- Holds a tool changer away from a robot's wrist, so that the gripper gets deep into a machine.
- At each end: a steel flange, with the two flange faces 890 mm apart. Datum: the tube's axis and one end face.
- Each flange has a plug 69.96 mm across and 8 mm long, eight holes for M8 screws on an 84 mm circle, and four 8 mm dowels on the same circle, midway between screws.
- The heads of the flange's outer screws begin 54.5 mm from the axis.
- Peaks at the wrist end: 2,700 N m bending, 1,870 N m twist.
- Every kilogram comes off the payload.
- Oil mist, occasional knocks.
- 400 a year.

Weight counts here, so the tube is 6061-T6. It comes to about 10 kg, where steel of the same size would be 29.

The flange screws set the wall. M8 threads on an 84 mm circle need metal on both sides, so I take 100 mm outside and 68 mm bore, a 16 mm wall. The outside stays 4.5 mm clear of the outer screw heads. At 2,700 N m the tube sees 35 MPa, and about 42 where the screw and dowel holes weaken it.

Stock tube is faced to 890 mm, and each end is bored to 70 mm for 12 mm to centre the flange's plug.

Twist is the harder case. Eight screws at 22 kN, the most I allow in aluminium, hold about 1,110 N m by friction. The remaining 760 N m goes to four 8 mm dowels, at 90 MPa of shear. Their holes are 17 mm deep and are finish-reamed with the flanges in place, so all four share the load.

The model, in CadQuery:

```python
"""Extension tube."""

import cadquery as cq

TUBE_D, TUBE_L = 100, 890
TUBE_BORE, TUBE_PILOT = 68, 70  # the flanges are screwed into the tube's wall
PILOT_DEPTH = 12
EDGE = 0.5
BOLT_CIRCLE = 84
SIZE, PITCH = 8, 1.25
ENGAGED = 30 - 7  # the screw's length less its grip
TUBE_DOWELS = 4  # they take the 760 N m of the peak twist that friction leaves, at 90 MPa
DOWEL_D, DOWEL_DEPTH = 8, 17

# The half section, with its edges chamfered
outer, bore, pilot = TUBE_D / 2, TUBE_BORE / 2, TUBE_PILOT / 2
tube = (
    cq.Workplane("XZ")
    .polyline([
        (outer - EDGE, 0),
        (outer, EDGE),
        (outer, TUBE_L - EDGE),
        (outer - EDGE, TUBE_L),
        (pilot + EDGE, TUBE_L),
        (pilot, TUBE_L - EDGE),
        (pilot, TUBE_L - PILOT_DEPTH),
        (bore + EDGE, TUBE_L - PILOT_DEPTH),
        (bore, TUBE_L - PILOT_DEPTH - EDGE),
        (bore, PILOT_DEPTH + EDGE),
        (bore + EDGE, PILOT_DEPTH),
        (pilot, PILOT_DEPTH),
        (pilot, EDGE),
        (pilot + EDGE, 0),
    ])
    .close()
    .revolve(360, (0, 0, 0), (0, 1, 0))
)

# Tapped holes: threads at their major diameter, blind ends with the drill's point
drill_d = SIZE - PITCH
thread, depth = ENGAGED + 2 * PITCH, ENGAGED + 5 * PITCH
tapped = (
    cq.Workplane("XZ")
    .polyline([
        (0, 0),
        (SIZE / 2, 0),
        (SIZE / 2, thread),
        (drill_d / 2, thread),
        (drill_d / 2, depth),
        (0, depth + 0.3 * drill_d),
    ])
    .close()
    .revolve(360, (0, 0, 0), (0, 1, 0))
    .val()
)
bolt_holes = (
    cq.Workplane("XY")
    .polarArray(BOLT_CIRCLE / 2, 22.5, 360, 8)
    .eachpoint(lambda loc: tapped.moved(loc))
)

dowel_holes = (
    cq.Workplane("XY")
    .polarArray(BOLT_CIRCLE / 2, 0, 360, TUBE_DOWELS)
    .circle(DOWEL_D / 2)
    .extrude(DOWEL_DEPTH)
)

# Both ends are drilled alike
for holes in (bolt_holes, dowel_holes):
    tube = tube.cut(holes).cut(holes.mirror("XY", (0, 0, TUBE_L / 2)))

result = tube
```
